Under a blow-moulded tank, a nut must hold a bought valve against the outlet and squeeze a strainer's rubber rim between them. The outlet neck is 33 mm in diameter and 8.1 mm long, with a coarse blown thread: 36 mm over its crest, 3.5 mm pitch, 1.8 mm wide at its root, one and a half turns. Beyond it the tank flares out. The valve has a 33 mm flange, 2 mm thick, and below it a 26 mm shank, 2.5 mm long. The strainer's rim is 1.8 mm thick. A fixed socket begins 8.5 mm below the neck's mouth and must not be touched. The nut is turned by wet, gloved hands for cleaning and is always in contact with pesticide; 4,000 a year.

Polypropylene stands the chemicals and is cheap to mould. The blank is a cup with a 2.5 mm floor, which bears on the valve's flange, and a 26.6 mm hole for the shank. The floor is as thick as the shank is long, so the two end flush, 6 mm below the neck's mouth. That leaves 2.5 mm to the socket.

The total height is 14 mm, so the nut covers nearly the whole neck and stops short of the flare.

A blown thread is rounded and inexact. The nut therefore has a square groove, 2 mm wide and 36.6 mm across, in a 33.5 mm bore, with room round the thread's crest. It is cut on the lathe after moulding, which spares an unscrewing core in the mould. A relief near the floor lets the cutter run out. Eight ribs outside give a wet glove its grip.

CAD program (CadQuery, mm):

```python
"""Union nut. z = 0 is its floor's underside, 6 mm below the neck's mouth; +Z points up to the tank.

OUTLET_START (where the neck's thread begins) and NUT_LOW are heights on the drone, where the neck's mouth is at 298.
"""

import math
import cadquery as cq

DRAFT = 1
CAP_GROOVE_W = 2
CAP_RELIEF = 3.2
OUTLET_PITCH = 3.5
OUTLET_START = 299.6
NUT_BORE = 33.5
NUT_GROOVE_D = 36.6
NUT_LOW = 292
NUT_H = 14
NUT_D = 43
NUT_LIP = 2.5
NUT_LAND = 1.2
VALVE_D = 26


def level(z):
    return cq.Workplane("XY", origin=(0, 0, z))


def drafted(diameter, length, angle=DRAFT):
    """A disc that reaches down from the origin with draft; it narrows away from its plane."""
    radius = diameter / 2
    end = radius - length * math.tan(math.radians(angle))
    return cq.Solid.makeCone(radius, end, length, cq.Vector(0, 0, 0), cq.Vector(0, 0, -1))


def thread_coils(profile, pitch, start, quarters):
    """A right-hand thread about Z, in quarter turns; profile: (radius, height) about the helix that begins at start."""
    helix = cq.Wire.makeHelix(pitch, pitch / 4, profile[0][0])
    coil = cq.Workplane("XZ").polyline(profile).close().sweep(helix, isFrenet=True)
    return [
        coil.rotate((0, 0, 0), (0, 0, 1), 90 * k).translate((0, 0, start + k * pitch / 4))
        for k in range(quarters)
    ]


def grip_ribs(count, radius, width, z, length, angle=DRAFT):
    """Round ribs about Z, their crests at radius."""
    return level(z).polarArray(radius - width / 2, 0, 360, count).eachpoint(drafted(width, length, angle))


def square_groove(bore, outside, pitch, start, quarters):
    profile = [(r, s * CAP_GROOVE_W / 2) for r, s in ((bore / 2 - 1, -1), (outside / 2, -1), (outside / 2, 1), (bore / 2 - 1, 1))]
    return thread_coils(profile, pitch, start, quarters)


nut = (
    cq.Workplane(obj=drafted(NUT_D - 2, NUT_H))
    .translate((0, 0, NUT_H))
    .union(grip_ribs(8, NUT_D / 2 + 1, 4, NUT_H, NUT_H - 1, 2))
    .cut(level(-1).circle(VALVE_D / 2 + 0.3).extrude(NUT_H + 2))
    .cut(level(NUT_LIP).circle(NUT_BORE / 2).extrude(NUT_H))
    .cut(level(NUT_LIP + NUT_LAND).circle((NUT_GROOVE_D + 0.2) / 2).extrude(CAP_RELIEF))
)
for coil in square_groove(NUT_BORE, NUT_GROOVE_D, OUTLET_PITCH, OUTLET_START - NUT_LOW - OUTLET_PITCH, 13)[1:]:
    nut = nut.cut(coil)

result = nut
```
